This part closes the stern of a helicopter's plastic body and ties it to the tail boom. All positions are from the boom's axis, seen from behind, right and up positive.

- Boom: 50 mm tube. A collar on it offers two M4 threads at (±34, 0).
- Body edge: oval, top at +130, bottom at -265, 112 mm to each side at -130. Its seam strips offer M4 threads at (0, 118) and (0, -253).
- Tail belt, 7 mm round: strands at (9, 75) and (46, 44), which flutter.
- Two 12 mm struts slope through at (±35, -174).

It also carries what the crew reaches from outside: three toggle switches and a charging socket, all with M12 necks, and a fuel valve with an M10 neck. Switch bodies are 29 x 17.5 mm.

Load is about 40 N from the body at 3 g. Rain and petrol reach it. We build 12 a year.

The load is small and every neighbour passes straight through, so a flat plate will do. It is laser cut from 0.91 mm 5052-H32 and needs no bend. The outline follows the body's edge and covers the opening.

The boom's hole is 50.6 mm, so the plate hangs on the collar's two screws and not on the tube. Two more 4.5 mm holes meet the seam strips.

One sloping slot, 26 mm wide, takes both belt strands and leaves about 9 mm round each. The struts get upright slots 38 mm wide and 52 mm high, because they cross the plate at a slant and must be threaded through.

The switches stand in a row at -90, 55 mm apart, which leaves 37 mm between their bodies for fingers and wires. The charging socket sits under the middle one. The fuel valve is at -225, well below the electrics, so that drips run away from them.

The model, in CadQuery:

```python
"""Bulkhead. Closes the stern. Drawn flat, as seen from behind: x is the helicopter's y, to the right, and y its height z, in which the boom's axis lies at 610"""

import math
import cadquery as cq

CLEAR = {3: 3.4, 4: 4.5, 5: 5.5, 6: 6.6, 8: 9}  # clearance holes for metric screws, by thread size
SIDES = (-1, 1)


def mirrored(half):
    """The corners of a whole outline from those of its half at +x."""
    return [*half, *[(-x, y) for x, y in half[::-1]]]


def steps(a, b, n):
    return [a + (b - a) * k / n for k in range(n + 1)]


STERN = (112, 345, 740, 480, 2.0)  # half width, bottom, top, widest line and fullness of the skin at the stern
KEEL_FULLNESS = 2.7
DRAFT = 0.055  # slope of the skin at the seam, off the forming tool
STRIP_SCREW_IN = 12


def skin(turn):
    """A point of the skin at the stern: turn runs from 0 (top seam) to 180 (keel)."""
    w, z0, z1, mid, n = STERN
    s, c = math.sin(math.radians(turn)), math.cos(math.radians(turn))
    n, high = (n, z1 - mid) if c > 0 else (KEEL_FULLNESS, mid - z0)
    r = (abs(s) ** n + abs(c) ** n) ** (-1 / n)
    return w * s * r, mid + (high - DRAFT * w * s * r) * c * r


def stern_screw(level):
    return 0, skin(90 - 90 * level)[1] - level * STRIP_SCREW_IN


BOOM_Z = 610
BOOM_D = 50
BULKHEAD_T = 0.91
STERN_SCREW_Y = 34
SWITCHES = {"master switch 1": (-55, 520), "ignition switch": (0, 520), "master switch 2": (55, 520)}  # y, z on the bulkhead
CHARGE_SOCKET, FUEL_VALVE = (0, 478), (0, 385)

half = [skin(turn) for turn in steps(7.5, 172.5, 11)]
plate = cq.Workplane("XY").polyline(mirrored(half)).close().extrude(BULKHEAD_T).edges("|Z").fillet(45)

for d, holes in ((BOOM_D + 0.6, [(0, BOOM_Z)]), (CLEAR[4], [at for side in SIDES for at in ((side * STERN_SCREW_Y, BOOM_Z), stern_screw(side))]),
                 (12.3, [*SWITCHES.values(), CHARGE_SOCKET]), (10.3, [FUEL_VALVE])):
    plate = plate.faces(">Z").workplane(origin=(0, 0, 0)).pushPoints(holes).hole(d)

plate = (
    plate.faces(">Z").workplane(origin=(0, 0, 0))
    .pushPoints([(27, 670)]).slot2D(50 + 26, 26, -39).cutThruAll()  # tail belt
    .faces(">Z").workplane(origin=(0, 0, 0))
    .pushPoints([(side * 35, 437) for side in SIDES]).slot2D(14 + 38, 38, 90).cutThruAll()  # struts
)

result = plate
```
